On top of a gripper's piston sits a ring magnet that trips position switches. This part keeps the magnet in place and centres the piston on its rod. Datum: the rod's shoulder, which bears on this part's top face.

- The rod's shoulder is 9.35 mm across its flat. Below it a 6.96 mm spigot passes through this part.
- A rubber washer, 18 mm in diameter, also rests on the top face and takes 344 N at the end of the stroke.
- The piston below offers a 10.00 mm socket, 1.6 mm deep, and around it a flat ring from 10.6 to 14.2 mm in diameter.
- An O-ring under the socket must be kept in.
- The magnet, 24 x 15 x 3.5 mm, is brittle and has 3.7 mm of height around the piston's neck.
- A screw clamps rod, this part and piston with 2,250 N.
- Piston and holder must hold together before the screw is fitted.
- The cylinder is 25 mm in bore; 1,500 a year.

A flanged ring does all these jobs in one turned piece. Brass cuts cleanly and does not disturb the magnet's field.

The 24 mm flange covers the whole magnet and stays 0.5 mm clear of the cylinder all round. The flange seats on the piston's flat ring, not on the magnet, which keeps 0.2 mm of free height.

Clamp force enters inside 9.35 mm and leaves outside 10.6 mm, so it shears the flange near 10 mm. At 1.5 mm thick that is 2,250 / (π x 10 x 1.5) = 48 MPa.

Below the flange, a spigot of 10.02 mm presses into the socket by 0.02 mm and makes holder, magnet and piston one unit for assembly. It is 1.5 mm long, so it stops 0.1 mm short of the socket's end and closes the O-ring's space. The bore is reamed to 7.00 mm, 0.04 mm over the rod's spigot. Pressing closes it by up to 0.01 mm, so it centres the rod with 0.03 to 0.04 mm of play.

The part in build123d (millimetres):

```python
"""Magnet holder 25, drawn upside down: its top face, where the rod's shoulder bears, on z = 0, and its spigot toward +Z."""

import math
from build123d import *

LEAD_IN = 0.3  # chamfer at bores, spigots and outside edges
PORT_DRILLED = 7
PIN_RUN = 0.04
JAW_PLAY = 0.06
CAP_FLOAT = 0.15
MAGNET_PLAY = 0.2  # across and along: the holder never clamps the brittle ring
FORK_GAP = 0.2
FORK_RUN_OUT = 0.25  # the drilled root is this much over the roller, for the grinding wheel
ROLLER_FLOAT = 0.3  # end play between tongue and cheek
CENTRE_PIN_SHORT = 0.6  # under the slot's width, so that the pressed pin's ends clear both cheeks
RELIEF = 0.5
RELIEF_PAST = 0.2
CAP_STEP = 1  # shoulder of the cap's counterbore
PISTON_GROOVE = 2.5
CAP_GROOVE = 2
CAP_LAND = 0.8
SEAL_FLOAT = 0.2
SEAL_LAND = 1
BUSH_FLANGE_T = 1  # guide bush
HOLDER_SPIGOT_LEN, HOLDER_PRESS, HOLDER_END_GAP = 1.5, 0.02, 0.1  # the holder seats on its flange
SPIGOT_END_GAP = 0.3  # the rod bears on its shoulder, not on its end


class Size:
    """The sizes of one gripper. Pairs read (16 mm bore, 25 mm bore); heights are from the base, jaws open."""

    def __init__(s, bore):
        def pair(small, large):
            return small if bore == 16 else large

        # Body
        s.bore = bore
        s.width, s.thick, s.height = pair((34, 22, 45), (52, 32, 60))
        s.slot_w, s.slot_depth = pair((9, 14.5), (14, 21.5))
        s.pivot_x, s.pivot_z, s.pivot_d, s.pivot_mouth = pair((12, 37.5, 3, 3.4), (18.5, 48, 4, 4.6))
        s.port_y, s.close_port_z, s.open_port_z = pair((6, 25.5, 7.5), (9, 30.5, 9))
        s.air_d = pair(1.5, 2)  # drilling from each port to its chamber
        s.air_slant = pair(12, 5)  # the closing port's drilling dips under the roof
        s.seal_od, s.seal_groove = pair((9, 2), (14, 2.5))  # open seat for the rod seal and the guide bush
        s.bush_len, s.bush_flange = pair((4, 11), (6, 17))
        s.bush_press = pair(0.03, 0.04)  # the shank over its H7 seat; pressing closes the bore by about half of this
        s.mount = pair(4, 6)  # M4 or M6 mounting threads
        s.base_x, s.base_y, s.base_thread = pair((12.5, 6.5, 8), (19, 9, 12))
        s.back_x, s.back_z, s.back_thread = pair((11, 17, 6), (18, 24, 10))
        s.dowel_d, s.dowel_depth, s.back_dowel_z = pair((3, 4, 24), (4, 5, 33))  # H7, for the user's ISO 8734 pins
        s.set_screw_len = pair(3, 5)
        s.pivot_len = pair(20, 30)  # the pins end short of the back, which is a mounting face
        s.pivot_end = pair(0.5, 0.4)  # chamfer round each pivot pin's front end
        # Jaw
        s.jaw_t, s.jaw_len = pair((6, 25), (9, 38))
        s.finger, s.finger_end, s.finger_pitch = pair((3, 3, 8), (5, 5, 12))  # M3 or M5 for the user's fingers
        s.fork_tilt = pair(6, 5)  # the fork lies level at mid stroke
        s.arm_h, s.fork_len, s.relief_at = pair((8, 14.2, 7.5), (9.5, 22.3, 11.5))  # lengths from the pivot
        s.root_r, s.heel_r, s.prong_r = pair((2.5, 1.5, 0.8), (3.5, 2, 1))
        # Rod and piston
        s.stroke = pair(4.7, 6.4)
        s.rod_d, s.spigot_d, s.spigot_len = pair((6, 4, 4.5), (10, 7, 5))
        s.tongue_t, s.tongue_below, s.tongue_above = pair((3.4, 4.8, 3), (5, 5.8, 4.5))  # about the centre pin
        s.pin_d, s.roller_d = pair((3, 5), (4, 6))  # centre pin and its two rollers
        s.screw, s.screw_len, s.screw_hole, s.rod_thread = pair((2.5, 6, 2.9, 5), (4, 10, 4.5, 9))  # ISO 4762
        s.head_d, s.head_bore, s.head_depth = pair((4.5, 5, 2.7), (7, 8, 4.2))
        s.piston_land, s.top_land = pair((1.6, 1), (2.4, 1.4))  # under and over the seal
        s.magnet_od, s.magnet_id, s.magnet_t = pair((15, 9, 2.5), (24, 15, 3.5))
        s.holder_t, s.holder_spigot = pair((1.2, 6.5), (1.5, 10))
        s.bumper_d, s.bumper_t = pair((12, 1), (18, 1.5))
        # End cap and DIN 472 circlip
        s.cap_ring = pair(14, 23)  # the O-ring's bore
        s.flange_t, s.stop_d = pair((1, 10), (1.2, 14))
        s.clip_t, s.clip_groove, s.clip_z = pair((1, 20, 1.5), (1.2, 29.4, 2.1))
        s.clip_lug, s.clip_back, s.clip_eye, s.clip_gap = pair((4.1, 2.2, 2, 5), (4.8, 2.9, 2, 5.4))
        # Ratings
        s.grams, s.payload, s.close_torque = pair((100, 0.14, 480), (330, 0.6, 2040))

        # Worked out
        s.floor_z = s.height - s.slot_depth
        s.cheek_y = (s.thick + s.slot_w) / 4
        s.set_reach = s.width / 2 - s.pivot_x
        s.cap_bore = bore + 2 * RELIEF
        s.relief_z = s.open_port_z + s.air_d / 2 + RELIEF_PAST
        s.air_depth = s.width / 2 - math.sqrt((bore / 2) ** 2 - (s.port_y + s.air_d / 2) ** 2) + LEAD_IN
        s.slant_z = s.close_port_z + PORT_DRILLED / 2 * math.tan(math.radians(s.air_slant))  # where it enters the port's mouth
        s.slant_depth = s.air_depth / math.cos(math.radians(s.air_slant))
        s.seal_top = s.floor_z - SEAL_LAND
        s.seal_h = s.seal_groove - SEAL_FLOAT
        s.bush_z = s.seal_top - s.seal_groove - s.bush_len
        s.roof_z = s.bush_z + BUSH_FLANGE_T
        s.jaw_w = s.slot_w - JAW_PLAY
        s.fork_y = s.tongue_t / 2 + FORK_GAP
        s.fork_w = s.roller_d + PIN_RUN
        s.fork_root = s.roller_d + FORK_RUN_OUT
        s.pin_len = s.slot_w - CENTRE_PIN_SHORT
        s.roller_w = (s.slot_w - s.tongue_t) / 2 - ROLLER_FLOAT
        s.roller_y = (s.slot_w + s.tongue_t) / 4
        s.finger_z = [s.jaw_len - s.finger_end - k * s.finger_pitch for k in (0, 1)]
        s.swing = math.degrees(math.atan(s.stroke / 2 / s.pivot_x))  # each way from mid stroke
        s.open_angle = s.fork_tilt + s.swing
        s.pin_z = s.pivot_z + s.stroke / 2
        s.shoulder_z = s.bush_z - s.bumper_t
        s.rod_pin = s.pin_z - s.shoulder_z
        s.rod_top = s.rod_pin + s.tongue_above
        s.holder_z = s.shoulder_z - s.holder_t
        s.crown = s.piston_land + PISTON_GROOVE + s.top_land
        s.piston_h = s.crown + s.magnet_t + MAGNET_PLAY
        s.piston_z = s.holder_z - s.piston_h
        s.cell_top = s.piston_h - HOLDER_SPIGOT_LEN - HOLDER_END_GAP
        s.socket_depth = s.spigot_len - s.holder_t + SPIGOT_END_GAP
        s.counterbore = s.cap_bore + 2 * CAP_STEP
        s.cap_z = s.clip_z + s.clip_t
        s.seat_z = s.cap_z + s.flange_t + CAP_FLOAT
        s.cap_groove_z = s.flange_t + CAP_LAND
        s.cap_rim = s.cap_groove_z + CAP_GROOVE + CAP_LAND
        s.cap_h = s.piston_z - s.stroke - s.cap_z
        s.pull_area = math.pi / 4 * (bore**2 - s.rod_d**2)


LARGE = Size(25)


def half_section(points):
    """A closed half section (radius, height) to revolve about Z."""
    with BuildSketch(Plane.XZ) as section:
        with BuildLine():
            Polyline(*points, close=True)
        make_face()
    return section.sketch


def chamfered_bore(d, bottom, top, edge=LEAD_IN):
    """A through bore with a lead-in at each end, from the bottom up."""
    return [(d / 2 + edge, bottom), (d / 2, bottom + edge), (d / 2, top - edge), (d / 2 + edge, top)]


def holder_outside(s):
    spigot, r, top = (s.holder_spigot + HOLDER_PRESS) / 2, s.magnet_od / 2, s.holder_t + HOLDER_SPIGOT_LEN
    return [(spigot - LEAD_IN, top), (spigot, top - LEAD_IN), (spigot, s.holder_t), (r - LEAD_IN, s.holder_t),
            (r, s.holder_t - LEAD_IN), (r, LEAD_IN), (r - LEAD_IN, 0)]


s = LARGE

with BuildPart() as disc:
    revolve(half_section([*holder_outside(s), *chamfered_bore(s.spigot_d, 0, s.holder_t + HOLDER_SPIGOT_LEN)]), Axis.Z)

result = disc.part
```
